- An electric drive raises a barrier arm that weighs 3.2 N m round its shaft when lowered. This part takes about 2.5 N m of that off the drive.
- It pushes the arm upward and over to the rear. It must still press after the full swing of 188 degrees, so that it never rattles or unhooks.
- Shaft: 16 mm in diameter, horizontal.
- Datum, on the shaft's axis: the inner face of a fixed steel plate 3 mm thick. The plate has a 3.4 mm hole 19.5 mm below the axis.
- A 5 mm cross pin in the shaft, 71.5 mm from the datum, reaches out to 18 mm from the axis. It points straight up when the arm is lowered.
- A circlip and a bearing flange take the first 3 mm beside the plate.
- Room for its body: 17 mm from the axis.
- Ten moves a day, outdoors. 20,000 a year.

To give 2.5 N m at the start and still press after 188 degrees, the rate must stay under 2,500 / 188 = 13.3 N mm a degree. A torsion spring round the shaft does this without levers. With 3 mm spring steel wire, 22 mm mean diameter and 16.3 turns, the rate is 12.7. Wound 195 degrees with the arm down, it would give 2.5 N m, but only 7 degrees would be left after the full swing. The free angle of a spring with so many turns scatters by some 20 degrees either way, so many would hang loose there. So it is coiled to be wound 215 degrees, within 20 either way: it gives 2.5 to 3.0 N m, still under the arm's 3.2, and with 7 to 47 degrees left after the full swing it always presses.

Bending stress is then at most 32 x 2,980 / (π x 27) = 1,124 MPa. Drawn spring wire of 1,800 MPa may bear 70% of that, 1,260 MPa, so a high-tensile grade is needed.

The coils wind tighter as the arm goes down. At their tightest they are 19 mm inside, 3 mm wider than the shaft, so they can't grip it. But pin and plate push the spring to the same side, so its end coils lean on the shaft with some 200 and 140 N, and must be greased. The program draws the spring at its tightest, with the arm down. It must be coiled to its free shape: 0.6 of a turn less, 15.7 in all, at 22.8 mm mean diameter and 3.6 mm pitch. Wound, the pitch is 3.5 mm, which keeps the turns from rubbing, and the coils take 60 mm of length, wire included.

Both ends turn parallel to the shaft over a 6 mm bend. One passes through the plate's hole, and the other bears on the pin 13.6 mm from the axis. The wire is coiled and bent in one run, stress-relieved, then zinc-plated and at once baked at about 200 °C for 24 hours. Unbaked, hydrogen from the plating could crack it while it stands wound.

CAD program (FreeCAD, mm):

```python
"""Lifting spring, drawn as fitted and wound, with the arm down.

The origin lies on the shaft's axis, 8.5 mm from the datum. Z runs along the shaft toward the pin.
The tail, at X 11 and Y -16.1, is straight below the axis.
The free spring is coiled 215 degrees less than drawn, within 20 either way.
"""

import math
import FreeCAD as App
import Part
from FreeCAD import Vector

PIN_D = 5
WIRE = 3
COIL_R = 11
COIL_PITCH = 3.5
COILS = 16
WIRE_BEND_R = 6
SPRING_SEAT = 19.5
SPRING_LEG = 9
SPRING_END = 15
SPRING_TAIL = math.sqrt(SPRING_SEAT**2 - COIL_R**2)
SPRING_CLOCK = math.degrees(math.atan2(SPRING_TAIL, COIL_R))
SPRING_TURNS = COILS + (180 - SPRING_CLOCK + math.degrees(math.asin((PIN_D + WIRE) / 2 / math.hypot(COIL_R, SPRING_LEG)) - math.atan2(SPRING_LEG, COIL_R))) / 360


def spring_path():
    """The tail that hooks into the plate, the coil, and the leg that bears on the shaft's pin."""
    origin = Vector(0, 0, 0)
    axis = Vector(0, 0, 1)
    height = COIL_PITCH * SPRING_TURNS
    step = 1 / COILS / 2
    turn = Part.makeHelix(COIL_PITCH, height * step, COIL_R).Edges[0]
    turns = [
        turn.rotated(origin, axis, 360 * SPRING_TURNS * k * step).translated(Vector(0, 0, height * k * step))
        for k in range(2 * COILS)
    ]
    straight = Vector(0, 1, 0)
    slope = Vector(0, 2 * math.pi * COIL_R, COIL_PITCH)
    bend = WIRE_BEND_R * math.sqrt(0.5)

    tail_start = Vector(COIL_R, -SPRING_TAIL, -SPRING_END)
    tail_bend = Vector(COIL_R, -SPRING_TAIL, -WIRE_BEND_R)
    tail_mid = Vector(COIL_R, WIRE_BEND_R - SPRING_TAIL - bend, bend - WIRE_BEND_R)
    tail_top = Vector(COIL_R, WIRE_BEND_R - SPRING_TAIL, 0)
    coil_start = Vector(COIL_R, 0, 0)
    tail_curve = Part.BSplineCurve()
    tail_curve.interpolate(Points=[tail_top, coil_start], InitialTangent=straight, FinalTangent=slope)
    tail = [
        Part.LineSegment(tail_start, tail_bend).toShape(),
        Part.Arc(tail_bend, tail_mid, tail_top).toShape(),
        tail_curve.toShape(),
    ]

    leg_bend = Vector(COIL_R, SPRING_LEG - WIRE_BEND_R, 0)
    leg_mid = Vector(COIL_R, SPRING_LEG - WIRE_BEND_R + bend, WIRE_BEND_R - bend)
    leg_top = Vector(COIL_R, SPRING_LEG, WIRE_BEND_R)
    leg_end = Vector(COIL_R, SPRING_LEG, SPRING_END)
    leg_curve = Part.BSplineCurve()
    leg_curve.interpolate(Points=[coil_start, leg_bend], InitialTangent=slope, FinalTangent=straight)
    leg = [
        edge.rotated(origin, axis, 360 * SPRING_TURNS).translated(Vector(0, 0, height))
        for edge in (
            leg_curve.toShape(),
            Part.Arc(leg_bend, leg_mid, leg_top).toShape(),
            Part.LineSegment(leg_top, leg_end).toShape(),
        )
    ]
    return Part.Wire([*tail, *turns, *leg])


profile = Part.Wire(Part.Circle(Vector(COIL_R, -SPRING_TAIL, -SPRING_END), Vector(0, 0, 1), WIRE / 2).toShape())
spring = spring_path().makePipeShell([profile], True, False)

result = spring
Part.show(result)
```
